The bend axis of a robot's wrist is driven through a flat reducer whose input shaft ends in a spline ISO 14, 6 × 21 × 25, centred on its 21 mm root, 15.5 mm long and starting at a 32 mm collar; an M10 screw with a 28 mm washer closes its end. Design the wheel for this shaft, which meshes in oil with an idler of module 2 and 80 teeth, 160 mm away, at a ratio of one. It turns at up to 740 rpm and carries 93 N m at peak in both directions, the shop cannot grind teeth, and 200 are needed a year.

A ratio of one at 160 mm and module 2 gives 80 teeth and a tip diameter of 164 mm. The peak tooth force is 93 / 0.08 = 1.2 kN. On a face of 16 mm that is light, so the teeth need no hardening.

That settles the process. The wheel is turned from heat-treated 42CrMo4, broached, ground in its bore and finish-hobbed from that bore. No quench follows to distort the flanks, so no tooth grinding is missed.

The bore is 21.02 mm and centres on the shaft's root. The six spline slots are 5.08 mm wide and 25.4 mm across, so they only carry torque. If three quarters of their flanks bear, on 1.6 mm of height inside the chamfers, the peak pressure is about 73 MPa.

At 16 mm the wheel is 0.5 mm longer than the spline, so the washer clamps it against the collar. It is a plain disc without a hub.

The part in CadQuery (millimetres):

```python
"""Wrist gear."""

import math
import cadquery as cq

MODULE, TEETH, WIDTH = 2, 80, 16
BACKLASH = 0.06  # what the hob takes off each tooth's thickness
SPLINES = 6
INPUT_D = 21
SPLINE_D = 25
SPLINE_WIDE = 5
INPUT_BORE, SPLINE_WAY = INPUT_D + 0.02, (SPLINE_D + 0.4, SPLINE_WIDE + 0.08)
LEAD = 0.5


def gear_outline():
    """Involute teeth, 20 degrees, the first on +X."""
    pitch, alpha = MODULE * TEETH / 2, math.radians(20)
    base, tip, root = pitch * math.cos(alpha), pitch + MODULE, pitch - 1.25 * MODULE
    middle = root + 0.55 * (tip - root)

    def involute(a):
        return math.tan(a) - a

    def half(r):
        return (math.pi / 2 * MODULE - BACKLASH) / (2 * pitch) + involute(alpha) - involute(math.acos(base / r))

    def at(r, a):
        return (r * math.cos(a), r * math.sin(a))

    outline = cq.Workplane("XY").moveTo(*at(root, -half(root)))
    for k in range(TEETH):
        a = math.tau * k / TEETH
        if k:
            outline = outline.lineTo(*at(root, a - half(root)))
        outline = (
            outline.threePointArc(at(middle, a - half(middle)), at(tip, a - half(tip)))
            .lineTo(*at(tip, a + half(tip)))
            .threePointArc(at(middle, a + half(middle)), at(root, a + half(root)))
        )
    return outline.close()


bore = cq.Workplane("XY").circle(INPUT_BORE / 2).extrude(WIDTH).faces("<Z or >Z")

wheel = gear_outline().extrude(WIDTH)
wheel = wheel.cut(cq.Workplane("XY").circle(INPUT_BORE / 2).extrude(WIDTH))
wheel = wheel.edges("%CIRCLE").edges(cq.selectors.RadiusNthSelector(0)).chamfer(LEAD)

for k in range(SPLINES // 2):
    way = cq.Workplane("XY").rect(*SPLINE_WAY).extrude(WIDTH)
    wheel = wheel.cut(way.rotate((0, 0, 0), (0, 0, 1), 360 / SPLINES * k))

result = wheel
```
